Three upright joints in the door gear of a benchtop vacuum oven turn on one design of pin, which makes 1,200 a year. Two of them join a door lug 15.9 mm thick to a yoke arm 9.5 mm thick with 1.5 mm between them, and the third carries a clamp bolt's eye inside a fitting 25.4 mm high with a 1.6 mm washer below it; all holes are reamed to 8 mm. Each pin takes 2 kN sideways, across one plane at the door and two at the clamp, turns by hand every day indoors, and must come out for service.

The stacks are 15.9 + 1.5 + 9.5 = 26.9 mm and 25.4 + 1.6 = 27.0 mm, so one length suits all three places. The pin measures 28.1 mm from head to clip groove, which leaves just over 1 mm of end play.

It is turned from C45 bar and zinc plated. The shank is 7.92 mm, free to turn in an 8 mm hole with little shake. At the door it is cut by one plane: 2,000 / 49 = 41 MPa of shear. Bending adds to that, which is why I prefer C45 to mild steel.

A 12 mm head, 2.5 mm high, rests on top of the joint, so the pin hangs by its own weight and the clip only stops it from being lifted out. The groove is 6 mm in diameter and 0.8 mm wide for a standard 0.7 mm clip. It lies below the stack, where it doesn't weaken the loaded length. Both ends are chamfered 0.5 mm.

The model, in CadQuery:

```python
"""Pivot pin."""

import cadquery as cq

YOKE_T = 9.525
THRUST_GAP = 1.5  # between door lug and yoke arm: a washer fills it at the lower pin, at the upper one it is play
LUG_T = 15.875
PIN_D = 7.92
PIN_HEAD = 12
PIN_HEAD_H = 2.5
PIN_TAIL = 3
PIN_CHAMFER = 0.5
CLIP_D = 6
CLIP_GROOVE = 0.8
END_PLAY = 1.2
PIVOT_GRIP = LUG_T + THRUST_GAP + YOKE_T + END_PLAY
grip = PIVOT_GRIP

head = cq.Workplane("XY").circle(PIN_HEAD / 2).extrude(PIN_HEAD_H)
shank = cq.Workplane("XY").circle(PIN_D / 2).extrude(-(grip + PIN_TAIL))
part = head.union(shank).faces("<Z or >Z").edges().chamfer(PIN_CHAMFER)

# groove for the clip
groove = (
    cq.Workplane("XY")
    .workplane(offset=-grip)
    .circle(PIN_D)
    .circle(CLIP_D / 2)
    .extrude(-CLIP_GROOVE)
)

result = part.cut(groove)
```
